Inside the leg of a rescue machine, a finger ring works a locking claw some way below it, and this part joins the two. Both have an eye in a lug 8 mm thick, centred on the same plane; the eyes are 3.2 mm wide in the ring and 3.1 mm in the claw, parallel, and 113.3 mm apart. It pulls the claw open with up to 25 N from a finger, and pushes it shut with up to 18 N from the ring's spring, turning a little in both eyes. At each eye a wall of the leg's cover stands about 8.2 mm from the middle plane, on the same side. Rain gets in. The yearly need is 6,000.

Because it has to push as well as pull, a cord or thin strip is out. A 3 mm stainless wire with a hook bent at each end does both and needs no other piece.

The straight run lies 6.4 mm off the middle plane, which leaves 0.9 mm to the lugs. At 25 N that offset bends the wire to 25 x 6.4 / 2.65 = 60 MPa, which is low for this steel.

The hooks are 10 mm long on the wire's centre line, so they end 0.4 mm short of the lugs' far faces and nothing sticks out there. The bends have a 3 mm radius on the centre line. The wire's outer side stands at 7.9 mm, only about 0.3 mm from the cover's wall, so the closed leg itself keeps the hooks in their eyes. No clip or riveted end is needed. Tumbling takes off the burrs of the cut ends.

The model, in FreeCAD:

```python
"""Link."""

import math
import FreeCAD as App
import Part
from FreeCAD import Vector

HINGE_Y, HINGE_Z = 106, 384
ROD_Y, ROD_Z = 236, 69
LEG_CHORD = math.hypot(ROD_Y - HINGE_Y, HINGE_Z - ROD_Z)
LEG_SPLAY = math.degrees(math.atan2(ROD_Y - HINGE_Y, HINGE_Z - ROD_Z))
STEM_Z = 40
STEM_EYE_Y, LINK_D, LINK_HOOK = 207, 3, 10
CLAW_T = 8
CLAW_EYE = (-5, 26)  # outward and upward from the rod
FOOT = App.Placement(Vector(0, LEG_CHORD, 0), App.Rotation(Vector(1, 0, 0), 90 - LEG_SPLAY))  # in the leg: at the rod, y outward and z upward as the machine stands
CLAW_EYE_AT = FOOT.multVec(Vector(0, *CLAW_EYE))
LINK_L = math.hypot(CLAW_EYE_AT.y - STEM_EYE_Y, CLAW_EYE_AT.z - STEM_Z)
LINK_X, LINK_BEND = CLAW_T / 2 + LINK_D / 2 + 0.9, LINK_D

start = Vector(LINK_X - LINK_HOOK, 0, 0)
end = Vector(LINK_X - LINK_HOOK, LINK_L, 0)
a1 = Vector(LINK_X - LINK_BEND, 0, 0)
a2 = Vector(LINK_X, LINK_BEND, 0)
b1 = Vector(LINK_X, LINK_L - LINK_BEND, 0)
b2 = Vector(LINK_X - LINK_BEND, LINK_L, 0)
inset = LINK_BEND * (1 - math.sqrt(0.5))  # from the sharp corner to the middle of the bend, in x and y

path = Part.Wire([
    Part.LineSegment(start, a1).toShape(),
    Part.Arc(a1, Vector(LINK_X - inset, inset, 0), a2).toShape(),
    Part.LineSegment(a2, b1).toShape(),
    Part.Arc(b1, Vector(LINK_X - inset, LINK_L - inset, 0), b2).toShape(),
    Part.LineSegment(b2, end).toShape(),
])
profile = Part.Wire([Part.Circle(start, Vector(1, 0, 0), LINK_D / 2).toShape()])
link = path.makePipeShell([profile], True, False)

result = link
Part.show(result)
```
